- Centres a bolted spacer in a robot's wrist flange. Other flanges have other diameters, so this part must come off and be exchanged.
- Datum: the spacer's flat robot face, z = 0.
- Flange above: 125 H7 recess. The finished centring diameter must be 124.950 to 124.976 mm, reaching z = 4.8, with nothing higher.
- Spacer below, steel: a 63 H7 seat, 3.5 deep, with a 0.5 mm chamfer at its mouth. Six M3 threads run through an 8.4 mm web, on an 80 mm circle, every 60° from 30°.
- It only locates. Friction at the bolted faces carries the robot's loads.
- Damp indoor air.
- The shop turns and mills but can't grind.
- 150 a year, in lots of 25.

The hard part is a 0.026 mm band on the rim without a grinder. I turn the rim and spigot in one chucking from a sawn C45 slug, so they share an axis, and gauge every piece. The rim is cut to 124.955 mm; 5 microns of zinc all round brings it to 124.965, near the middle of the band.

The spigot is 62.97 mm across before plating and 3 mm long, so it stops 0.5 mm above the seat's floor and the disc rests on its broad face. Its 0.5 mm root radius lies inside the seat's chamfer.

Six M3 x 5 screws hold the disc. Their counterbores are 3.2 mm deep, which hides the 3 mm heads and leaves a 1.6 mm floor. The other 3.4 mm of each screw is in the steel web, enough for a part that only locates. Chamfers of 0.5 mm on the rim help it into the flange.

CAD program (CadQuery, mm):

```python
"""Boss plate. Centres the spacer in the robot flange; z = 0 lies on the spacer's robot face."""

import cadquery as cq

LEAD_IN = 0.5  # chamfer on both edges of the rim
ROOT_R = 0.5  # where the spigot meets the disc
BOSS_D = 124.955  # 124.950 to 124.976 with its zinc
M3 = 3
CLEARANCE = {M3: 3.4}
CBORE = {M3: 6.5}
CBORE_DEPTH = {M3: 3.2}
BOSS_H = 4.8
BOSS_PCD = 80
BOSS_ANGLES = range(30, 360, 60)
SPIGOT_D, SPIGOT_H, SPIGOT_LEAD = 62.97, 3, 0.3  # g6 with its zinc

spigot = cq.Workplane("XY").circle(SPIGOT_D / 2).extrude(-SPIGOT_H)

boss = (
    cq.Workplane("XY")
    .circle(BOSS_D / 2)
    .extrude(BOSS_H)
    .edges("%CIRCLE")
    .chamfer(LEAD_IN)
    .union(spigot)
)
boss = (
    boss.edges("%CIRCLE")
    .edges(cq.selectors.RadiusNthSelector(0))
    .edges(">Z")
    .fillet(ROOT_R)
)
boss = boss.faces("<Z").edges().chamfer(SPIGOT_LEAD)

result = (
    boss.faces(">Z")
    .workplane(origin=(0, 0, 0))
    .polarArray(BOSS_PCD / 2, BOSS_ANGLES[0], 360, len(BOSS_ANGLES))
    .cboreHole(CLEARANCE[M3], CBORE[M3], CBORE_DEPTH[M3])
)
```
